- Sliding catch of a pump latch. When the latch arm swings into a fork, the catch must climb a ramp, drop behind it and press the fork steadily.
- It slides on a 4 mm rod. Positions run along the rod from the axis of the post that holds it; the post is 7 mm across.
- The fork's slot is 6.4 mm wide, and its seat lies 16 mm from the post's axis. The ramp before the seat stands at 35 degrees to the rod's latched position.
- A coil spring, 7.5 mm outside, pushes from behind with about 80 N once latched. It needs 15 mm between the catch and a knob at 35 mm.
- All the spring's force must reach the fork, none the post.
- Unlubricated, worked by hand many times a week.
- 1500 a year.

A nose to guide and a collar to press: both are round about the rod, so the catch is turned from 6061-T6 in one go and parted off.

The nose is 6 mm across and enters the fork with 0.2 mm each side. It ends 0.4 mm short of the post when the collar is seated, so the spring loads only the fork. With the latch open, the same nose rests on the post and keeps the catch in place.

The collar is 10 mm across, wide enough for the fork's cheeks and the spring. It is 4 mm long and ends at 20 mm, which leaves the spring its 15 mm. A cone 1 mm long on its leading edge rides up the ramp instead of catching. A shallow groove behind the nose removes the inside corner, so the collar sits flat.

The bore is reamed to 4.1 mm. Anodising protects the faces that rub on rod and ramp.

The part in FreeCAD (millimetres):

```python
"""Plunger. Its coned collar rides up the fork's ramp and drops onto the seat behind it.

The origin is on the rod's axis at the fork's seat, TAIL_END from the post's axis; z points away from the post, to the knob.
"""

import FreeCAD as App
import Part
from FreeCAD import Vector

LATCH_POST_D = 7
NOSE_D = 6
TAIL_END = 16
COLLAR_L = 4
LATCH_PLAY = 0.4


def spun(profile):
    """The solid that corners (r, z) sweep about z."""
    points = [Vector(r, 0, z) for r, z in profile]
    face = Part.Face(Part.makePolygon(points + points[:1]))
    return face.revolve(Vector(0, 0, 0), Vector(0, 0, 1), 360)


NOSE_RELIEF = [(NOSE_D / 2, -1), ((NOSE_D - 0.3) / 2, -1), ((NOSE_D - 0.3) / 2, 0)]
PLUNGER_SIDE = [(NOSE_D / 2, LATCH_POST_D / 2 + LATCH_PLAY - TAIL_END), *NOSE_RELIEF, (4.2, 0), (5, 1), (5, COLLAR_L)]
BORE_R = 4.1 / 2

plunger = spun([(BORE_R, PLUNGER_SIDE[0][1]), *PLUNGER_SIDE, (BORE_R, COLLAR_L)])

result = plunger
Part.show(result)
```
